- Housing of a light bar on top of a robot's end guard, seen from ahead and behind.
- Datum: middle of the bar's underside; X along the bar, Z up.
- Guard: its flat top is 596 long. The screw line is 16 from its edge.
- Two M4 × 50 screws come from above at X ±273. Their threads lie 6.5 to 9.4 below the guard's top, and the room below is free.
- Light board: 450 × 13, 1.6 thick, lying flat. Its socket hangs from the underside at X 212 and is plugged from below.
- Two lenses, one for each side: 3 thick, 519.6 × 33.6, with round ends.
- No load but knocks and handling.
- 400 a year, indoors.

At 400 a year a mould for a bar this long would be slow to pay back, so I mill it from black ABS. Everything is cut from the two broad faces and the two edges.

The bar is 570 × 42 × 20, which stays on the guard's flat top. A round-ended opening of 514 × 28 goes right through. Round it, each face has a seat 3 deep and 520 × 34 wide, so the lenses lie flush with 0.2 mm all round for glue. Between them 14 mm remains for the 13 mm board.

Floor and roof are 7 thick. The board lies on the floor, where a slot of 20 × 10 lets its socket hang down to the plug.

The screws pass through the solid ends. Counterbores of 8 × 4.5 hide the heads: 50 - 37.5 leaves 12.5 mm below the guard's top, which reaches right through the threads.

The part in CadQuery (millimetres):

```python
"""Light frame. Lies on its side: X along the bar, Y up, Z through the lenses. The origin is the bar's middle, 21 above the brief's datum. The board's socket hangs in a slot of its floor, and is plugged from below."""

import cadquery as cq

light_l = 570
light_w = 20
light_h = 42
lens_l = 520
lens_h = 34
lens_t, lens_seat, light_screw_y, light_sink, light_lead_y, light_socket = 3, 3, 273, 4.5, 212, (20, 10)
CLEAR = {3: 3.4, 4: 4.5, 5: 5.5, 6: 6.6, 8: 9}


def socket_slot():
    return (
        cq.Workplane("XZ", origin=(light_lead_y, -light_h / 2, 0))
        .slot2D(*light_socket)
        .extrude(-light_h / 2)
    )


frame = (
    cq.Workplane("XY")
    .box(light_l, light_h, light_w)
    .edges("|Z")
    .fillet(4)
    .faces(">Z")
    .workplane()
    .slot2D(lens_l - 2 * lens_seat, lens_h - 2 * lens_seat)
    .cutThruAll()
)
for side in (">Z", "<Z"):
    frame = frame.faces(side).workplane().slot2D(lens_l, lens_h).cutBlind(-lens_t)

frame = (
    frame.copyWorkplane(cq.Workplane("ZX", origin=(0, light_h / 2, 0)))
    .pushPoints([(0, x) for x in (-light_screw_y, light_screw_y)])
    .cboreHole(CLEAR[4], 8, light_sink)
    .cut(socket_slot())
)

result = frame
```
